- Closes the wall behind the two fibre ports of an optical module against radiation, and holds two optical subassemblies in place without glue.
- Datum: midpoint between the two barrel axes, at the rear face of the groove that it sits in.
- Barrels: 2.9 mm diameter, 6.25 apart, running through the groove.
- Each barrel has a flange, 4.0 diameter and 0.8 thick, that must bear on the groove's rear face.
- Groove: 1.28 from rear to front face, 11 wide. Its floor is 2.3 below the axes; the lid closes 2.18 above them.
- Pushed over the barrels first, then lowered into the groove with them.
- 0 to 70 °C, for the module's whole life.
- 200,000 modules a year, one in each.

It has to conduct, spring and seal at once, so it is silicone filled with nickel-graphite, pressed in a shut mould.

In front of the flanges 0.48 of the groove is left. A plate 0.6 thick is squeezed by 0.12, or 20%, and that pressure seats both flanges on the rear face. The plate is 11 x 4.6; the lid closes to 4.48, so it is squeezed in height too and leaves no slit under the lid.

Holes of 2.8 grip the 2.9 barrels, which also keeps the gasket on them while the optics are handled.

Between the flanges the groove would stay hollow. A rib 2.05 wide and 0.8 deep fills it, 0.1 clear of each flange. It stands on one face only, so the mould parts on a plane.

CAD program (CadQuery, mm):

```python
"""EMI gasket. Grips both barrels, presses their flanges on the groove's rear face and closes the wall behind the ports.

The origin is midway between the barrel axes, on the plate's rear face. That face bears on the flanges,
0.8 in front of the groove's rear face, which is the brief's datum. x runs across the groove, y up, z towards the ports.
"""

import cadquery as cq

PLAY = 0.1
PORT_PITCH = 6.25
BARREL_D = 2.9
FLANGE_D = 4
FLANGE_X = (43.2, 44)
GASKET_W = 11
GASKET_H = 4.6
GASKET_T = 0.6
SIDES = (-1, 1)
PORT_YS = [side * PORT_PITCH / 2 for side in SIDES]

gasket = (
    cq.Workplane("XY")
    .rect(GASKET_W, GASKET_H)
    .extrude(GASKET_T)
    .edges("|Z")
    .fillet(0.3)
    .faces(">Z")
    .workplane(origin=(0, 0, GASKET_T))
    .pushPoints([(y, 0) for y in PORT_YS])
    .hole(2 * (BARREL_D / 2 - 0.05))
)

# a rib that fills the groove between the flanges
rib = (
    cq.Workplane("XY")
    .rect(PORT_PITCH - FLANGE_D - 2 * PLAY, GASKET_H)
    .extrude(FLANGE_X[0] - FLANGE_X[1])
)

result = gasket.union(rib)
```
